This part centres the upper end of a suspension spring below a folded steel bracket on a cart.

Datum: the spring's axis at the bracket's underside.
- Bracket: 3 mm mild steel, with a 16.3 mm hole on the axis. The joint is permanent and must not stand above the bracket's top by more than a weld bead.
- Spring: 30 mm outside, 3 mm wire; its ground end presses on the bracket itself.
- In half the places a 6 mm threaded rod runs along the axis and moves 24 mm up and down. It can lean about 1° from a point 74 mm below the datum and must never rub.
- Downward, 25 mm are free.
- The spring is fitted from below, blind.
- Yearly quantity: 240.

The rod has to pass, so the peg is hollow. Leaning 1° over 74 mm moves the rod 1.3 mm; an 11 mm bore leaves 2.5 mm on each side.

Outside, 22 mm fits the spring's 24 mm inner diameter with 1 mm all round. The body reaches 12 mm down, four wire diameters, and its lower edge is chamfered 1 mm to guide a spring fitted by feel.

A neck of 16 mm diameter locates the peg in the bracket's hole, and the shoulder above the 22 mm body squares it against the sheet. The neck is only 2 mm long in 3 mm sheet. The missing millimetre leaves a recess for the weld, made from above, so little stands proud and the spring's seat below stays clean.

It carries no spring force, so plain S235 bar serves. I choose it over free-cutting steel because it welds soundly. It is turned, drilled, and coated with the bracket.

CAD program (FreeCAD, mm):

```python
"""Spring peg. Origin: the spring's axis at the bracket's underside; z points down, into the spring."""

import FreeCAD as App
import Part
from FreeCAD import Vector

SPIGOT_D = 22
SPIGOT_H = 12
SPIGOT_EDGE = 1
PEG_D, PEG_L, PEG_BORE = 16, 2, 11  # the neck is welded into the bracket's hole; in half the places the threaded rod passes the bore

r = SPIGOT_D / 2
neck = Part.makeCylinder(PEG_D / 2, PEG_L, Vector(0, 0, -PEG_L))
spigot = Part.makeCylinder(r, SPIGOT_H - SPIGOT_EDGE)
tip = Part.makeCone(r, r - SPIGOT_EDGE, SPIGOT_EDGE, Vector(0, 0, SPIGOT_H - SPIGOT_EDGE))
bore = Part.makeCylinder(PEG_BORE / 2, PEG_L + SPIGOT_H + 2, Vector(0, 0, -PEG_L - 1))
peg = spigot.multiFuse([neck, tip]).cut(bore).removeSplitter()

result = peg
Part.show(result)
```
